A flooded boat hull needs a sealed float along its starboard side, giving at least 0.8 litres of lift below the water line at z 73. This part is the tub; a 3 mm lid closes it at z 100.9.

Datum: x forward and y to port from the boat's middle, z up from its soles, in mm. The hull's floor is at z 7.5, and an inner wall has its outer face at y -122.6 at the foot, leaning inboard by 0.6° with height up to its top at z 62. Outboard, two baffles end at y -180.4 (x 5) and y -177.4 (x 138), leaning outward by 0.6° with height. The float should close on them, so that water beyond them goes its own way. Keep between x -108 and 152.

Three screw wells rise through this space at x -50, 40 and 125, y -150. They are 18 across at the floor and taper upward by 1° a side. The float drops over them from above. Dark, wet, 0 to 50 °C; 50,000 a year.

A tub open at the top can be moulded with even walls and then welded shut. ABS suits both steps, and no sun reaches it here.

The outline fills the room from x -107 to 148 and from y -123 to -180 aft, stepping in to -177 ahead of x 14 to follow the baffles. The sides spread by 0.6° with height. That is the mould's draft, and it matches the lean of the baffles, so the gap to them stays about 0.4 mm all the way up.

The wells would cut a plain tub in pieces. I let three tubes run through it instead, 18.6 mm inside at the foot and with 2.5 mm walls. They taper with the wells and locate the float as it drops in.

With the tubes taken off, the section is about 13,600 mm². Over the 65 mm below the water line that gives 0.89 litres. The outer walls are 3 mm, which leaves a broad rim to weld.

The part in build123d (millimetres):

```python
"""Starboard float."""

import math
from functools import cache
from build123d import *

WALL, SKIN = 3.5, 2.5  # the hull's floor; the walls of the wells and tubes
DRAFT = 1
LEAST_DRAFT = 0.6
KEEL_Z = 4
BELLY_Z = 7
WELLS, WELL_D = [(x, 150) for x in (-50, 40, 125)], 13
WAIST_Z = 104
FLOAT_WALL = 3
FLOAT_LIDS = {"side": FLOAT_WALL, "belly": SKIN}
SIDE_FLOAT = [(-107, 123, 5), (148, 123, 5), (148, 177, 5), (14, 177, 4), (8, 180, 4), (-107, 180, 5)]  # narrower ahead of x 14, to follow the baffles
BELLY_FLOAT, BELLY_TOP = [(177.5, 88, 5), (157, 88, 2), (157, 118.8, 5), (-129, 118.8, 5)], 30


def rise(length, degrees=DRAFT):
    return abs(length) * math.tan(math.radians(degrees))


def point(axis, level, u, v):
    """A point of the plane square to that axis; u and v run along the other two axes, in the order x, y, z."""
    return Vector({"x": (level, u, v), "y": (u, level, v), "z": (u, v, level)}[axis])


def outline(corners, axis="z", level=0):
    """A closed wire through the corners, rounded where they have a radius."""
    at = [point(axis, level, *c[:2]) for c in corners]
    turns = []
    for k, here in enumerate(at):
        radius = corners[k][2] if len(corners[k]) > 2 else 0
        back, on = (at[k - 1] - here).normalized(), (at[(k + 1) % len(at)] - here).normalized()
        half = math.acos(back.dot(on)) / 2
        leg = radius / math.tan(half)
        turns.append((here + back * leg, here + (back + on).normalized() * (radius / math.sin(half) - radius) if radius else None, here + on * leg))
    edges = []
    for (start, middle, end), following in zip(turns, turns[1:] + turns[:1]):
        if middle is not None:
            edges.append(Edge.make_three_point_arc(start, middle, end))
        if (following[0] - end).length > 1e-6:
            edges.append(Edge.make_line(end, following[0]))
    return Wire(edges)


def inset(corners, by):
    """The same outline, moved inward."""
    at = [Vector(*c[:2]) for c in corners]
    way = math.copysign(1, sum(a.cross(b).Z for a, b in zip(at, at[1:] + at[:1])))
    moved = []
    for k, here in enumerate(at):
        before, after = (here - at[k - 1]).normalized(), (at[(k + 1) % len(at)] - here).normalized()
        new = here + Vector(-before.Y - after.Y, before.X + after.X) * (way * by / (1 + before.dot(after)))
        radius = max(corners[k][2] - by * math.copysign(1, before.cross(after).Z * way), 0.4) if len(corners[k]) > 2 else 0
        moved.append((new.X, new.Y, radius) if radius else (new.X, new.Y))
    return moved


def whole(half, across=1):
    """A port half and its mirror image; across says which of the two coordinates is y."""
    return half + [tuple(-v if k == across else v for k, v in enumerate(c)) for c in reversed(half)]


def ruled(wires):
    return Solid.make_loft(list(wires), ruled=True)


def drafted(corners, axis, start, end, draft=DRAFT):
    """The outline at start, carried to end; it narrows by the draft on its way."""
    if not draft:
        return Solid.extrude(Face(outline(corners, axis, start)), point(axis, end - start, 0, 0))
    return ruled([outline(corners, axis, start), outline(inset(corners, rise(end - start, draft)), axis, end)])


def post(u, v, d, axis, start, end, draft=DRAFT):
    """A round boss or hole, d across at start."""
    base = Plane(point(axis, start, u, v), z_dir=point(axis, end - start, 0, 0))
    if not draft:
        return Solid.make_cylinder(d / 2, abs(end - start), base)
    return Solid.make_cone(d / 2, d / 2 - rise(end - start, draft), abs(end - start), base)


FLOATS = {"side": (SIDE_FLOAT, KEEL_Z + WALL + 0.1, WAIST_Z - FLOAT_LIDS["side"] - 0.1),
          "belly": (whole(BELLY_FLOAT), BELLY_Z + WALL, BELLY_TOP - FLOAT_LIDS["belly"])}  # outline, foot, rim


def float_rim(kind, wall=0):
    corners, foot, rim = FLOATS[kind]
    return inset(corners, wall - rise(rim - foot, LEAST_DRAFT))


def tub(kind, wall=0):
    _, foot, rim = FLOATS[kind]
    return drafted(float_rim(kind, wall), "z", rim, foot + wall, LEAST_DRAFT)


def well_tubes(wall=0):
    _, foot, rim = FLOATS["side"]
    return [post(x, y, WELL_D + 2 * SKIN + 0.6 + 2 * wall, "z", foot, rim, LEAST_DRAFT) for x, y in WELLS]


@cache
def make_port_float():
    with BuildPart() as float_:
        add(tub("side"))
        add(tub("side", FLOAT_WALL) - well_tubes(SKIN), mode=Mode.SUBTRACT)
        add(well_tubes(), mode=Mode.SUBTRACT)
    return float_.part


with BuildPart() as float_:
    add(make_port_float().mirror(Plane.XZ))

result = float_.part
```
